A prosthetic thumb is swung by the other hand between two positions, and must stay in each. This piece holds it there.

Datum: swing axis along Z, origin at the springs' working end; a fixed aluminium plate lies parallel to X at Y 13.5.
- Disc springs, 12 mm across, press toward +Z with 245 N. The piece may slide along Z, but not turn.
- A fixed bolt shank of 3.95 mm runs through it.
- The thumb's yoke ends at Z 2.8. In it lie two hardened rollers, 2.5 mm thick, centred at Z 3.6, from 3.3 to 8.3 mm on each side of the axis.
- The rollers' line lies at -8° and -76° from X in the two positions.
- The yoke's back is a flat 3.8 mm from the axis, 16.6 mm wide. It must be stopped there at both ends, against 3 N m.
- Holding torque: at least 1 N m, and easy to overcome by hand.
- Greased; 200 a year.

Hard rollers drop into the same two places thousands of times, so the cam is milled from 420 stainless, hardened to 54 HRC, and its 4 mm bore ground.

The plate is 2.6 mm thick. Two grooves, cut with a 2.5 mm ball mill, cross it at -8° and -76°, each 0.25 mm deep. Their edges rise at 37°. With the rollers' middle 5.8 mm out, 245 x tan 37° x 5.8 gives 1.07 N m without friction. Grease friction adds to that, to an estimated 1.6 N m.

The cam can't turn, because its flat top lies 0.05 mm under the fixed plate, 22 mm wide.

A dog, 2.2 mm high, is what remains between the two places of the yoke's back. It meets that flat over about 5.7 x 2 mm at a mean lever of 5.4 mm: 3000 / 5.4 = 555 N, or 49 MPa. One piece thus clicks, holds and stops.

The model, in OpenSCAD:

```openscad
// Thumb cam.

$fn = 120;
eps = 0.01;

BOND_PLAY = 0.02;
SWING_AXIS = [-5, -15.5];
OPPOSED = -8;
SWING_TRAVEL = 68;
YOKE_BACK = -3.8;
PIVOT_D = 4;
ROLLER_D = 2.5;
CAM_LIFT = 0.25;
CAM_T = 2.6;
CAM_R = 8.4;
CAM_HALF = 11;
DOG_H = 2.2;
PLATE_UNDER = -2;
SEAT_PLAY = 0.05;

SWING_ENDS = [OPPOSED, OPPOSED - SWING_TRAVEL];

function polar(radius, angle) = radius * [cos(angle), sin(angle)];

module cam_blank() {
    top = PLATE_UNDER - SWING_AXIS[1] - SEAT_PLAY;
    difference() {
        linear_extrude(CAM_T + DOG_H) {
            circle(CAM_R);
            polygon([
                polar(CAM_R, -18),
                [CAM_HALF, top - 4],
                [CAM_HALF, top],
                [-CAM_HALF, top],
                [-CAM_HALF, top - 4],
                polar(CAM_R, 198)
            ]);
        }
        for (angle = SWING_ENDS)  // the yoke's back meets what is left standing
            rotate([0, 0, angle])
                translate([-20, -20, CAM_T])
                    cube([40, 20 - YOKE_BACK + BOND_PLAY, DOG_H + eps]);
    }
}

difference() {
    cam_blank();
    for (angle = SWING_ENDS)
        translate([0, 0, CAM_T + ROLLER_D / 2 - CAM_LIFT])
            rotate([0, 90, angle])
                cylinder(d = ROLLER_D, h = 4 * CAM_R, center = true);
    translate([0, 0, -eps])
        cylinder(d = PIVOT_D, h = CAM_T + DOG_H + 2 * eps);
}
```
